The bezel of a dial indicator turns on the case to set zero. This piece keeps it on and gives the drag that holds the setting. All diameters share the case's axis.

- Case: 52 mm outside, with a groove 0.7 mm wide and 50.6 mm across its floor.
- Bezel: bore 52.1 mm, with a groove 52.9 mm across facing the case's. The groove's rear flank slopes at 45 degrees; the bore's mouth opens to 53.9 mm.
- The bezel is pushed on from the front, over the piece already in the case, and turns without end.
- It stays on at a pull of 20 N, yet a firm pull takes it off for service, once the crystal and the main pointer are off.
- Drag even all round, light enough for fingers.
- Dry workshop, some oil mist.
- One per gauge, 8,000 a year.

A spring that touches case and bezel by turns can both hold and drag. I bend one 0.6 mm wire into five flat arcs of 34.3 mm radius and five tighter lobes of 17.8 mm, each turning through 36 degrees. The flats rest on the floor of the case's groove. The lobes stand out to 26.75 mm radius when free, 0.3 mm more than the bezel's groove allows, and that squeeze gives the drag at five even places.

As the bezel goes on, its 53.9 mm mouth passes over the lobes and presses them in. They must sink to 26.05 mm to clear its bore, and the case's groove has 0.15 mm more room than that. On a hard pull, the sloped flank does the same in reverse.

A 4.8 mm gap in one flat lets the ring open over the case. The wire is hard 301 stainless, formed on a wire bender. The drag and the pull that frees the bezel are to be tested.

The part in CadQuery (millimetres):

```python
"""Bezel retainer."""

import math

import cadquery as cq

CASE_GROOVE_D = 50.6
RETAINER_WIRE = 0.6
RETAINER_FLAT_R = 34.3
RETAINER_LOBE_R = 17.8
RETAINER_START = ((CASE_GROOVE_D + RETAINER_WIRE) / 2, 0)
RETAINER_ARCS = [(RETAINER_FLAT_R, 18), *[(RETAINER_LOBE_R, 36), (RETAINER_FLAT_R, 36)] * 4, (RETAINER_LOBE_R, 36), (RETAINER_FLAT_R, 10)]


def arc_point(start, r, a0, a1):
    """Point at polar angle a1 on the arc of radius r that leaves start at polar angle a0."""
    a0, a1 = math.radians(a0), math.radians(a1)
    return (
        start[0] + r * (math.cos(a1) - math.cos(a0)),
        start[1] + r * (math.sin(a1) - math.sin(a0)),
    )


start, heading = RETAINER_START, 0
path = cq.Workplane("XY").moveTo(*start)
for r, angle in RETAINER_ARCS:
    middle = arc_point(start, r, heading, heading + angle / 2)
    end = arc_point(start, r, heading, heading + angle)
    path = path.threePointArc(middle, end)
    start, heading = end, heading + angle

result = (
    cq.Workplane("XZ", origin=(*RETAINER_START, 0))
    .circle(RETAINER_WIRE / 2)
    .sweep(path.wire())
)
```
